A timing belt turns this pulley, which is also the outer web of a crank in a powered ankle. Heights are from the product's mid-plane, radii from the crank axis.

- Belt: 5 mm pitch, round 5MGT profile, 15 mm wide, running between 24.5 and 41 mm; 28 teeth. It pulls 780 N, for 17 N m.
- A guide ring, bore 37 mm and 1.5 mm thick, is pressed on below 24.5 mm.
- Bearing: 34.92 mm outside, 4.76 mm wide, pressed in from 36.2 mm up.
- The link's ball touches the inner face at 17.95 mm. Its 6.33 mm pin stands at radius 9.5; the 9 mm head sits at 25.8 mm.
- The inner web's post meets the same face at radius 13.5, 90° from the pin, on opposite hands in the left and right drives. It has a 6 mm pilot 2.2 mm long and takes an M3 screw from outside.

Twenty a year, for both hands.

I make it from one piece of 7075-T6, so that teeth, bearing seat and pin hole share one body and no joint has to pass the 17 N m. Steel would nearly triple the weight of a part that reverses at every stride.

Rim and bearing seat are turned in one chucking, which keeps the belt running true. The grooves are then milled; at twenty a year a special hob would not pay. Under them 2.3 mm of wall remains round the bearing.

Below the rim the body narrows to 36 mm, with a 37 mm step for the guide ring. The web is 14 mm thick. That gives the pin almost 8 mm of bore, with its head sunk in a counterbore clear of the bearing.

I put a post seat on either hand of the pin. Only one is used in each crank, but a single part then serves left and right.

The model, in build123d:

```python
"""Crank pulley. The outer web of the crank. It has a seat for the inner web's post on either hand, and serves left and right."""

import math
from build123d import *

CRANK = 9.5
LINK_Z = 13.6
SECOND = dict(pitch=5, teeth=40, land=0.57, back=1.2, z0=24.5, z1=41, tooth=(1.44, 1.93, 2.06, 0.4), groove=(1.55, 2, 2.09, 0.5))
CRANK_TEETH = 28
PRESS = 0.03
RING_FIT = 0.0005  # the bearing's outer ring is pressed in: interference as a share of the diameter, about M7
CRANK_BEARING, CRANK_BEARING_Z, CRANK_SHOULDER = (25.4, 34.92, 4.76, 28.7), 36.2, 32.4
BALL_BORE = 6.35
BALL_W = 8.7
WHEEL_STEP = 37
FLANGE_T = 1.5
CHEEK_D, CRANK_FLOOR = 36, 32
POST_AT = 13.5
POST_PILOT = 6
POST_SEAT = 25
PIN_HEAD = 9
PIN_Z = (0.25, 5.5, 24.5, 28)
CRANK_PIN_RISE = 1.3  # lifts the pin, so that its tip ends inside the inner web
BALL_OUT = LINK_Z + BALL_W / 2


def polar(radius, degrees, about=(0, 0)):
    return about[0] + radius * math.cos(math.radians(degrees)), about[1] + radius * math.sin(math.radians(degrees))


def runs(rings):
    """The straight runs from each ring to the next: start, end and heading."""
    found = []
    for (x0, y0, r0), (x1, y1, r1) in zip(rings, rings[1:] + rings[:1]):
        heading = math.degrees(math.atan2(y1 - y0, x1 - x0) - math.asin((r1 - r0) / math.hypot(x1 - x0, y1 - y0)))
        found.append((polar(r0, heading - 90, (x0, y0)), polar(r1, heading - 90, (x1, y1)), heading))
    return found


def wrap_angle(radius, arrives, leaves):
    return (leaves - arrives) % 360 if radius > 0 else -((arrives - leaves) % 360)


def outline(rings):
    """The face inside a line drawn taut round the rings; a radius of 0 is a corner."""
    straight, edges = runs(rings), []
    for k, (x, y, r) in enumerate(rings):
        (_, arrival, arrives), (start, end, leaves) = straight[k - 1], straight[k]
        if r:
            edges.append(Edge.make_three_point_arc(arrival, polar(r, arrives - 90 + wrap_angle(r, arrives, leaves) / 2, (x, y)), start))
        edges.append(Edge.make_line(start, end))
    return Face(Wire(edges))


def rounded(corners):
    """A polygon whose corners are (x, y) or (x, y, radius)."""
    rings = []
    for k, corner in enumerate(corners):
        here, radius = Vector(corner[:2]), corner[2] if len(corner) > 2 else 0
        back, on = ((Vector(other[:2]) - here).normalized() for other in (corners[k - 1], corners[(k + 1) % len(corners)]))
        turn = on.cross(back).Z
        centre = here + (back + on) * (radius / abs(turn)) if radius else here
        rings.append((centre.X, centre.Y, math.copysign(radius, turn)))
    return outline(rings)


def disc(diameter, at=(0, 0)):
    return Pos(*at) * Face(Wire.make_circle(diameter / 2))


def paired(points, about=(0, 0)):
    return [(about[0] + x, about[1] + way * y) for x, y in points for way in (1, -1)]


def posts(points, diameter, start, end, on=Plane.XY, mode=Mode.ADD):
    extrude([on.offset(start) * disc(diameter, at) for at in points], amount=end - start, dir=on.z_dir, mode=mode)


def holes(points, diameter, start, end, on=Plane.XY):
    posts(points, diameter, start, end, on, Mode.SUBTRACT)


def turned(profile, at=(0, 0), on=Plane.XY, mode=Mode.ADD):
    """A revolve of corners (diameter, z) or (diameter, z, radius)."""
    place = on.location * Pos(*at)
    revolve(place * (Plane.XZ * rounded([(d / 2, *rest) for d, *rest in profile])), Axis(place.position, on.z_dir), mode=mode)


def housed(bearing):
    return round(bearing[1] * (1 - RING_FIT), 3)


def pitch_radius(teeth, belt):
    return teeth * belt["pitch"] / math.tau


def over_teeth(teeth, belt):
    return round(2 * (pitch_radius(teeth, belt) - belt["land"]), 2)


def groove(teeth, belt):
    """The one that lies on the x axis."""
    tip, (radius, depth, half, edge) = over_teeth(teeth, belt) / 2, belt["groove"]
    x = math.sqrt((tip - 0.9 * edge) ** 2 - half ** 2)
    return outline([(tip - depth + radius, 0, radius), (x, -half, -edge), (x + 1.1 * edge, -half - edge / 5, 0), (tip + depth, 0, 0), (x + 1.1 * edge, half + edge / 5, 0), (x, half, -edge)])


def cut_grooves(teeth, belt):
    first = Pos(0, 0, belt["z0"]) * groove(teeth, belt)
    extrude([Rot(0, 0, k * 360 / teeth) * first for k in range(teeth)], amount=belt["z1"] - belt["z0"], dir=(0, 0, 1), mode=Mode.SUBTRACT)


PULLEY_D = over_teeth(CRANK_TEETH, SECOND)
PULLEY_PROFILE = [(CHEEK_D - 0.6, BALL_OUT), (CHEEK_D, BALL_OUT + 0.3), (CHEEK_D, SECOND["z0"] - FLANGE_T - 1), (WHEEL_STEP + 2 * PRESS, SECOND["z0"] - FLANGE_T),
                  (WHEEL_STEP + 2 * PRESS, SECOND["z0"]), (PULLEY_D, SECOND["z0"]), (PULLEY_D, SECOND["z1"])]
PULLEY_BORE = [(CRANK_BEARING[1] + 0.6, SECOND["z1"]), (housed(CRANK_BEARING), SECOND["z1"] - 0.3), (housed(CRANK_BEARING), CRANK_BEARING_Z), (CRANK_SHOULDER, CRANK_BEARING_Z), (CRANK_SHOULDER, CRANK_FLOOR)]

with BuildPart() as pulley:
    turned([(0, BALL_OUT), *PULLEY_PROFILE, *PULLEY_BORE, (0, CRANK_FLOOR)])
    cut_grooves(CRANK_TEETH, SECOND)
    holes([(CRANK, 0)], BALL_BORE, BALL_OUT, CRANK_FLOOR)
    holes([(CRANK, 0)], PIN_HEAD + 0.5, PIN_Z[2] + CRANK_PIN_RISE, CRANK_FLOOR)
    seats = paired([(0, POST_AT)])
    holes(seats, POST_PILOT, BALL_OUT, BALL_OUT + 3)
    holes(seats, 3.4, BALL_OUT, POST_SEAT)
    holes(seats, 6, POST_SEAT, CRANK_BEARING_Z)

result = pulley.part
```
